Mount an underwater camera beneath an arm of our surface vehicle so that it looks straight outward. Twenty a year.

The arm's flat underside is zero. Two M6 bolts come down through it, 62 mm apart across the arm; their nuts will hold your part. The lens axis is midway between them and 36 mm down. The camera's front face lies 14 mm inboard of the bolts' line. The camera measures 40 mm across by 32 mm high and weighs 80 g. A window 21.4 mm across stands 5 mm proud of its face, between two M3 threads 32 mm apart, level with the lens.

It will bump into jetties: allow 50 N on the window, pushing inboard. Salt water.

An angle of sheet metal is enough: a foot under the arm and a leg in front of the camera, with the window looking through a 22 mm hole. I cut it by laser from 2 mm 5052 aluminium, bend it once and anodise it.

The foot reaches 24 mm outward to take both M6 bolts, which makes the bracket 82 mm wide. That width also settles the strength. A 50 N push some 34 mm below the bend gives 1,700 N mm on a section modulus of 82 x 2² / 6 = 55 mm³, so 31 MPa, far below yield.

The leg is 54 mm long, 2 mm past the camera's lower edge. Its lower corners are rounded to 25 mm and the foot's to 9 mm, so they don't catch weed or hands.

The model, in FreeCAD:

```python
"""Camera bracket."""

import FreeCAD as App
import Part
from FreeCAD import Vector
import math

TIP_BOLTS = ((485, -31), (485, 31))
CLEAR = {3: 3.4, 4: 4.5, 5: 5.5, 6: 6.6}  # ISO 273 medium
SHEET_T = 2
CAMERA_X, CAMERA_DOWN, CAMERA_SCREW_Y, CAMERA_WINDOW_D = 471, 36, 16, 22
CAMERA_BRACKET_W, CAMERA_BRACKET_FOOT, CAMERA_BRACKET_LEG, CAMERA_FOOT_R, CAMERA_LEG_R = 82, 24, 54, 9, 25


def bent(foot, leg, width, t):
    """An angle of sheet t thick, with an inside radius of t."""
    y = -width / 2
    c = 2 * t  # the bend's centre is at (c, -c)
    outer = c - 2 * t * math.sqrt(0.5)
    inner = c - t * math.sqrt(0.5)
    p = [
        Vector(0, y, -leg),
        Vector(0, y, -c),
        Vector(c, y, 0),
        Vector(foot, y, 0),
        Vector(foot, y, -t),
        Vector(c, y, -t),
        Vector(t, y, -c),
        Vector(t, y, -leg),
    ]
    edges = [
        Part.LineSegment(p[0], p[1]).toShape(),
        Part.Arc(p[1], Vector(outer, y, -outer), p[2]).toShape(),
        Part.LineSegment(p[2], p[3]).toShape(),
        Part.LineSegment(p[3], p[4]).toShape(),
        Part.LineSegment(p[4], p[5]).toShape(),
        Part.Arc(p[5], Vector(inner, y, -inner), p[6]).toShape(),
        Part.LineSegment(p[6], p[7]).toShape(),
        Part.LineSegment(p[7], p[0]).toShape(),
    ]
    return Part.Face(Part.Wire(edges)).extrude(Vector(0, width, 0))


bracket = bent(CAMERA_BRACKET_FOOT, CAMERA_BRACKET_LEG, CAMERA_BRACKET_W, SHEET_T)

# Round the free corners of the foot and the leg
side_edges = [e for e in bracket.Edges if abs(abs(e.CenterOfMass.y) - CAMERA_BRACKET_W / 2) < 0.01]
bracket = bracket.makeFillet(
    CAMERA_FOOT_R, [e for e in side_edges if abs(e.CenterOfMass.x - CAMERA_BRACKET_FOOT) < 0.01]
)
side_edges = [e for e in bracket.Edges if abs(abs(e.CenterOfMass.y) - CAMERA_BRACKET_W / 2) < 0.01]
bracket = bracket.makeFillet(
    CAMERA_LEG_R, [e for e in side_edges if abs(e.CenterOfMass.z + CAMERA_BRACKET_LEG) < 0.01]
)

# Bolt holes in the foot, camera window and screw holes in the leg
holes = [
    Part.makeCylinder(CLEAR[6] / 2, SHEET_T + 2, Vector(x - CAMERA_X, y, -SHEET_T - 1))
    for x, y in TIP_BOLTS
]
for y, d in ((0, CAMERA_WINDOW_D), (-CAMERA_SCREW_Y, CLEAR[3]), (CAMERA_SCREW_Y, CLEAR[3])):
    holes.append(Part.makeCylinder(d / 2, SHEET_T + 2, Vector(-1, y, -CAMERA_DOWN), Vector(1, 0, 0)))

result = bracket.cut(holes)
Part.show(result)
```
